A 500 kg palletising robot slews on this part, which stands on a steel deck and takes in the cables. Datum: slewing axis at the deck's surface, x forward, z up.

- Deck: Ø600 opening; M20 threads at (±360, ±280) and (±280, ±360); Ø12 dowels at (−360, −360) and (360, 360).
- Slewing reducer's fixed half: seat at z 207, Ø400 pilot, 18 M16 on Ø340, the first at 10° from x; Ø12 locating pin at radius 130 and 60°; Ø10 grease outlet at radius 135 and 100°.
- A Ø120 cable tube turns on the axis, in a 120 × 150 × 12 seal just under that seat.
- Stop pin, Ø45: swings 17.2° each way on a Ø20 × 100 axle along x at (−366, 0, 150), which may take 150 kN.
- Socket plate, 380 × 254: on x −580, centred at z 148, with a 320 × 190 opening behind.
- Loads: 31.7 kN·m tilt, 12.25 kN·m slewing.
- The turret sweeps above z 320, and the reducer above z 220 within radius 290. At zero, the turret's Ø8 gauge hole stands over (−360, −160).
- Dusty, damp; 200 a year.

The tilt has to pass from a Ø400 seat to screws further out, round a hollow full of cables. A bell does that, with a wall of about 20 mm at the neck and over 30 mm at the foot, and a box behind it takes the sockets and the stop pin. I sand-cast both as one piece in ductile iron, which bears the stop's blow better than grey iron.

The foot is 815 × 800 mm. Only four corner pads and a ring round the deck's opening touch, so there is less to mill and the ring shuts out dust. With the tilt across a corner, the worst M20 screw gains 31.7 × 10⁶ × 452 / 832,000 = 17 kN.

Under the reducer the bell's roof is 27 mm thick, faced below for the screw heads. The stop pin stands in a 47 mm wide pocket with a ledge for a pad on each side, and flares above them so that an overloaded pin can bend on. A 20 mm drain empties it.

The model, in CadQuery:

```python
"""Base."""

import math
import cadquery as cq


def pos(x, y, z=0):
    return cq.Location((x, y, z))


def polar(radius, angle, about=(0, 0)):
    return (about[0] + radius * math.cos(math.radians(angle)), about[1] + radius * math.sin(math.radians(angle)))


def around(circle, count, z=0, start=0):
    """Evenly spaced places on a bolt circle."""
    return [pos(*polar(circle / 2, start + 360 * k / count), z) for k in range(count)]


def corners(length, width, z=0):
    return [pos(i * length / 2, j * width / 2, z) for i, j in ((-1, -1), (1, -1), (1, 1), (-1, 1))]


def on(frame, pattern):
    return [frame * place for place in pattern]


FLIP = cq.Location((0, 0, 0), (1, 0, 0), 180)
UPRIGHT = cq.Location((0, 0, 0), (1, 0, 0), -90)  # turns z to +y
ALONG_X = cq.Location((0, 0, 0), (0, 1, 0), 90)
DRAFT = 1.2  # degrees, on all castings
STOCK = 4  # left on cast faces that are machined
LEAD_IN = 1  # chamfer on seats, spigots and shaft ends
PILOT_PLAY = 0.02  # added to the large pilots (H7), which are circled, gauged and recut to size in place of a boring head
PITCH = {3: 0.5, 4: 0.7, 5: 0.8, 6: 1, 8: 1.25, 10: 1.5, 12: 1.75, 16: 2, 20: 2.5}
CLEARANCE = {3: 3.4, 4: 4.5, 5: 5.5, 6: 6.6, 8: 9, 10: 11, 12: 13.5, 16: 17.5, 20: 22}
TOOLING_HOLE = 9  # holds a casting on the machine table


class DOWEL:
    d, reamed, drilled = 12, 17, 18


GREASE_PORTS = ((6, 1, 9), (16, 1.5, 16))  # size, pitch and depth of the threads
GREASE_WAY = 10  # old grease drops through it from the reducer's fixed half, so that fresh grease has to cross the discs and bearings


class ZERO_HOLE:  # H7: a gauge pin drops through a pair of them when the axis stands at zero
    d, depth = 8, 15


class EARTH:  # a toothed ring lug on each casting that has 400 V wires in it and no motor to earth it
    boss = (24, 22)
    screw = (6, 12)


class FOOT:
    length, width, top = 815, 800, 38
    relief = 13
    pad = 222
    seat, spot = 36, 40


class BELL:
    foot_r, neck_r, land_r = 345, 281, 334
    knee, top, deck = 140, 215, 180
    wall = 18
    bore = 130


class SOCKET_BOX:
    rear, front = -580, -312
    width, top, wall = 400, 285, 14
    window, middle = (320, 190), 148
    tunnel, tunnel_top = 250, 185
    brow = (-462, 8)


FOOT_SCREWS = corners(720, 560, FOOT.seat) + corners(560, 720, FOOT.seat)
FOOT_DOWELS, FOOT_TOOLING = corners(720, 720)[::2], corners(260, 750, FOOT.top) + corners(760, 260, FOOT.top)[1:3]
SOCKET_FACE = cq.Location(cq.Plane(origin=(SOCKET_BOX.rear, 0, SOCKET_BOX.middle), xDir=(0, -1, 0), normal=(-1, 0, 0)))
SOCKET_SCREWS = [pos(x, y) for x in (-178, 178) for y in (-112, -30, 52)] + [pos(x, -112) for x in (-89, 0, 89)] + [pos(x, 112) for x in (-178, -89, 0)]
BOXED_SCREW = pos(135, 112)  # of the socket plate, inside the battery box
BOX_SIDE = cq.Location((0, -SOCKET_BOX.width / 2, FOOT.relief), (1, 0, 0), 90 - DRAFT)


class SIDE_COVER:
    at = BOX_SIDE * pos(-418, 188)
    screws = corners(58, 84)
    port = 44


class RATING_PLATE:
    at = BOX_SIDE * pos(-510, 182)
    screws = [pos(0, -35), pos(0, 35)]


class STOP_PIN:
    d, x, pivot = 45, -366, 150
    lean = 17.2
    axle, axle_seat = (20, 100), 19.97
    pocket, heel_room, flare = 47, 38, 132
    drain = 20


class STOP_PAD:
    length, thick, start = 80, 25, 42


STOP_PLANE = cq.Location(cq.Plane(origin=(STOP_PIN.x, 0, STOP_PIN.pivot), xDir=(0, 1, 0), normal=(1, 0, 0)))


class A1_ZERO:
    at = (-360, -160)
    boss = 32


BASE_EARTH = cq.Location((-428, 70, 225), (0, 1, 0), -90)
BASE_CLAMP = pos(-238, 0, 110) * FLIP  # a boss under the bell's roof, for the clamp that holds the cables


class HARNESS_CLAMP:
    length, width = 36, 92
    screws = [pos(0, -33), pos(0, 33)]


SITE_EARTH = pos(0, 372, FOOT.top)  # for the bonding strap of the works
DECK_RING = (376, 304)  # faced for the heads of the carrier's screws


class A1_GEAR:
    carrier_r = 200
    output = around(340, 18, start=10)
    dowel = pos(*polar(130, 60))
    grease = (135, 100)


A1_FACE = 207  # the A1 carrier's seat in the base


def belt(*circles):
    """The outline of a belt laid anticlockwise round circles (x, y, r); a negative r is a hollow."""
    spans = []
    for (x0, y0, r0), (x1, y1, r1) in zip(circles, circles[1:] + circles[:1]):
        side = math.degrees(math.atan2(y1 - y0, x1 - x0) - math.acos((r0 - r1) / math.hypot(x1 - x0, y1 - y0)))
        spans.append((polar(r0, side, (x0, y0)), polar(r1, side, (x1, y1))))
    outline = cq.Workplane().moveTo(*spans[0][0])
    for (start, end), following in zip(spans, spans[1:] + spans[:1]):
        outline = outline.lineTo(*end).tangentArcPoint(following[0], relative=False)
    return outline.close()


def oblong(length, width, r, at=(0, 0)):
    outline = cq.Sketch().rect(length, width).vertices().fillet(r)
    return cq.Workplane().placeSketch(outline.moved(pos(*at)))


def disc(r, at=(0, 0)):
    return cq.Workplane().center(*at).circle(r)


def prism(outline, z0, z1, edge=0, taper=0):
    """An outline drawn from z0 to z1, with the edge at z1 rounded."""
    block = outline.extrude(abs(z1 - z0), taper=taper)
    if edge:
        block = block.faces(">Z").edges().fillet(edge)
    if z1 < z0:
        block = block.mirror("XY")
    return block.translate((0, 0, z0))


def turned(*profile):
    """A body of revolution about z through (r, z), or (r, z, corner radius)."""
    section = cq.Face.makeFromWires(cq.Wire.makePolygon([cq.Vector(point[0], 0, point[1]) for point in profile], close=True))
    for r, z, radius in (point for point in profile if len(point) == 3):
        corner = min(section.Vertices(), key=lambda v: (v.Center() - cq.Vector(r, 0, z)).Length)
        section = section.fillet2D(radius, [corner])
    return cq.Workplane(obj=cq.Solid.revolve(section, 360.0, cq.Vector(0, 0, 0), cq.Vector(0, 0, 1)))


def rod(d, z0, z1, bore=0):
    return turned((bore / 2, z0), (d / 2, z0), (d / 2, z1), (bore / 2, z1))


def placed(body, *places):
    """A copy of the body at each place."""
    return cq.Workplane().newObject([body.val().moved(place) for place in places])


def drill_point(d):
    return d / 2 / math.tan(math.radians(59))


def drill(places, d, depth):
    """Holes from each place down its z."""
    return placed(turned((0, 1), (d / 2, 1), (d / 2, -depth), (0, -depth - drill_point(d))), *places)


def tap_drill(d, depth, pitch=None):
    """Size and depth of the hole under a thread."""
    pitch = pitch or PITCH[d]
    return round(d - pitch + 0.01, 1), depth + 3 * pitch


def tap(places, d, depth, pitch=None):
    core, deep = tap_drill(d, depth, pitch)
    return placed(turned((0, 1), (d / 2, 1), (d / 2, -depth), (core / 2, -depth), (core / 2, -deep), (0, -deep - drill_point(core))), *places)


def dowel_holes(places):
    return drill(places, DOWEL.d - 0.3, DOWEL.drilled).add(placed(rod(DOWEL.d, -DOWEL.reamed, 1), *places))


def radial(r, angle, z=0):
    """A place on a round face, looking outward."""
    return cq.Location((0, 0, 0), (0, 0, 1), angle) * pos(r, 0, z) * ALONG_X


def seat(places, d, depth):
    """Bored seats with a lead-in."""
    return placed(turned((0, 0), (d / 2 + LEAD_IN, 0), (d / 2, -LEAD_IN), (d / 2, -depth), (0, -depth)), *places)


def pilot(places, d, depth):
    return seat(places, d + PILOT_PLAY, depth)


def spot_face(places, d, height=STOCK + 4):
    return placed(rod(d, 0, height), *places)


def earth_boss():
    d, high = EARTH.boss
    return turned((0, -high), (d / 2, -high, 3), (d / 2 - 1, 0, 2), (0, 0))


def base_skin():
    box = SOCKET_BOX
    rear = box.rear - 40
    pad = prism(oblong(FOOT.pad, FOOT.pad, 24), FOOT.relief, -STOCK, taper=DRAFT)
    bell = turned((0, FOOT.top - 2), (BELL.foot_r, FOOT.top - 2), (BELL.foot_r - 6, 62, 25), (BELL.neck_r + 2, BELL.knee, 60),
                  (BELL.neck_r, BELL.top + STOCK), (0, BELL.top + STOCK))
    return (
        prism(oblong(FOOT.length, FOOT.width, 25), FOOT.relief, FOOT.top, 4, DRAFT)
        .union(placed(pad, *corners(FOOT.length - FOOT.pad - 4, FOOT.width - FOOT.pad - 4)))
        .union(bell)
        .union(prism(disc(BELL.land_r), FOOT.relief, -STOCK, taper=DRAFT))  # shuts the bell against the steel deck
        .union(prism(oblong(box.front - rear, box.width, 25, ((box.front + rear) / 2, 0)), FOOT.relief, box.top, 10, DRAFT))
        .union(prism(oblong(box.brow[0] - rear, box.width - 20, 12, ((box.brow[0] + rear) / 2, 0)), box.top - 8, box.top + box.brow[1], 4, DRAFT))
        .union(prism(oblong(200, box.tunnel, 25, (-280, 0)), FOOT.relief, box.tunnel_top, 15, DRAFT))
        .cut(placed(cq.Workplane().box(500, 400, 100, centered=(True, True, False)), SOCKET_FACE))
    )


def base_room():
    box, floor = SOCKET_BOX, FOOT.relief + SOCKET_BOX.wall
    front, rear = box.front - box.wall - 4, box.rear + 22
    half = STOP_PIN.axle[1] / 2
    bell = turned((0, -60), (308, -60), (310, FOOT.relief), (309, 62, 20), (BELL.neck_r - BELL.wall, BELL.knee - 8, 60), (BELL.neck_r - BELL.wall - 2, BELL.deck - STOCK, 15),
                  (BELL.bore / 2 + 1, BELL.deck - STOCK), (BELL.bore / 2 - 1, 260), (0, 260))
    clamp_boss = prism(oblong(HARNESS_CLAMP.length + 2, HARNESS_CLAMP.width + 2, 10), -72, 0, 3)
    stop_walls = prism(belt((0, 0, STOP_PIN.heel_room + 12), (STOP_PIN.flare, 116, 16), (-STOP_PIN.flare, 116, 16)), -half, half)
    return (
        bell
        .union(prism(oblong(front - rear, box.width - 2 * box.wall, 14, ((front + rear) / 2, 0)), floor, box.top - box.wall, 6, DRAFT))
        .union(prism(oblong(220, box.tunnel - 2 * box.wall, 14, (-290, 0)), floor, box.tunnel_top - box.wall, 6, DRAFT))
        .union(placed(prism(oblong(*box.window, 20), -30, 10), SOCKET_FACE))
        .cut(placed(earth_boss(), BASE_EARTH))
        .cut(placed(clamp_boss, BASE_CLAMP))
        .cut(placed(stop_walls, STOP_PLANE))
        .cut(placed(rod(STOP_PIN.drain + 20, -box.width / 2, 0), STOP_DRAIN))
        .cut(prism(disc(A1_ZERO.boss / 2, A1_ZERO.at), box.top, box.top - 2 * box.wall, 5))
    )


def stop_pocket():
    """Open at the top, with a ledge and a wall for each pad."""
    p, pad, top = STOP_PIN, STOP_PAD, SOCKET_BOX.top - STOP_PIN.pivot
    back = p.d / 2 + pad.thick
    cos, sin = math.cos(math.radians(p.lean)), math.sin(math.radians(p.lean))
    nest = [(y * cos + z * sin, z * cos - y * sin)
            for y, z in ((p.d / 2 + 10, 0), (p.d / 2 + 10, pad.start), (back, pad.start), (back, pad.start + pad.length))]
    side = nest + [(p.flare, top - 6), (p.flare, top + 10)]
    outline = cq.Workplane().polyline(side + [(-y, z) for y, z in side[::-1]]).close()
    pocket = prism(outline, -p.pocket / 2, p.pocket / 2).union(prism(disc(p.heel_room), -p.pocket / 2, p.pocket / 2))
    return placed(pocket, STOP_PLANE)


BASE_DECK = pos(0, 0, BELL.deck) * FLIP
BASE_SEAT = pos(0, 0, A1_FACE)
TUBE_SEAL = (120, 150, 12)
BASE_OUTLET = radial(BELL.neck_r + 1, A1_GEAR.grease[1], 194)  # the old grease of A1 leaves here
OUTLET_DEPTH, OUTLET_DROP = BELL.neck_r + 4 - A1_GEAR.grease[0], BASE_SEAT * pos(*polar(*A1_GEAR.grease))
STOP_AXLE = STOP_PLANE * pos(0, 0, -STOP_PIN.axle[1] / 2) * FLIP
STOP_DRAIN = pos(STOP_PIN.x, SOCKET_BOX.width / 2, STOP_PIN.pivot - STOP_PIN.heel_room + 8) * UPRIGHT  # lets grit and water out of the pocket
BASE_ZERO = pos(*A1_ZERO.at, SOCKET_BOX.top)

d, pitch, thread = GREASE_PORTS[1]

base = (
    base_skin()
    .cut(base_room())
    .cut(stop_pocket())
    .cut(spot_face([FLIP], 1300))
    .cut(spot_face([pos(0, 0, BELL.top)], 2 * BELL.neck_r + 10))
    .cut(placed(rod(DECK_RING[0], 0, STOCK + 1, DECK_RING[1]), BASE_DECK))
    .cut(pilot([pos(0, 0, BELL.top)], 2 * A1_GEAR.carrier_r, BELL.top - A1_FACE))
    .cut(seat([BASE_SEAT], TUBE_SEAL[1], TUBE_SEAL[2] + 1))
    .cut(drill(on(BASE_SEAT, A1_GEAR.output), CLEARANCE[16], A1_FACE - BELL.deck + 1))
    .cut(dowel_holes([BASE_SEAT * A1_GEAR.dowel]))
    .cut(spot_face(FOOT_SCREWS, FOOT.spot))
    .cut(drill(FOOT_SCREWS, CLEARANCE[20], FOOT.top))
    .cut(drill(on(pos(0, 0, FOOT.top), FOOT_DOWELS), DOWEL.d, FOOT.top + 1))
    .cut(drill(FOOT_TOOLING, TOOLING_HOLE, FOOT.top + 1))
    .cut(tap(on(SOCKET_FACE, SOCKET_SCREWS + [BOXED_SCREW]), 6, 14))
    .cut(tap(on(SIDE_COVER.at, SIDE_COVER.screws), 6, 18))
    .cut(drill([SIDE_COVER.at], SIDE_COVER.port, 18))
    .cut(tap(on(RATING_PLATE.at, RATING_PLATE.screws), 4, 8))
    .cut(drill([STOP_AXLE], STOP_PIN.axle_seat, STOP_PIN.axle[1] + 1))
    .cut(drill([STOP_DRAIN], STOP_PIN.drain, SOCKET_BOX.width / 2))
    .cut(tap(on(BASE_CLAMP, HARNESS_CLAMP.screws), 8, 16))
    .cut(drill([BASE_ZERO], ZERO_HOLE.d, ZERO_HOLE.depth))
    .cut(tap([BASE_OUTLET], d, thread, pitch))
    .cut(drill([BASE_OUTLET], d - pitch, OUTLET_DEPTH))
    .cut(drill([OUTLET_DROP], GREASE_WAY, 10))
    .cut(tap([SITE_EARTH], 10, 18))
    .cut(tap([BASE_EARTH], *EARTH.screw))
)

result = base
```
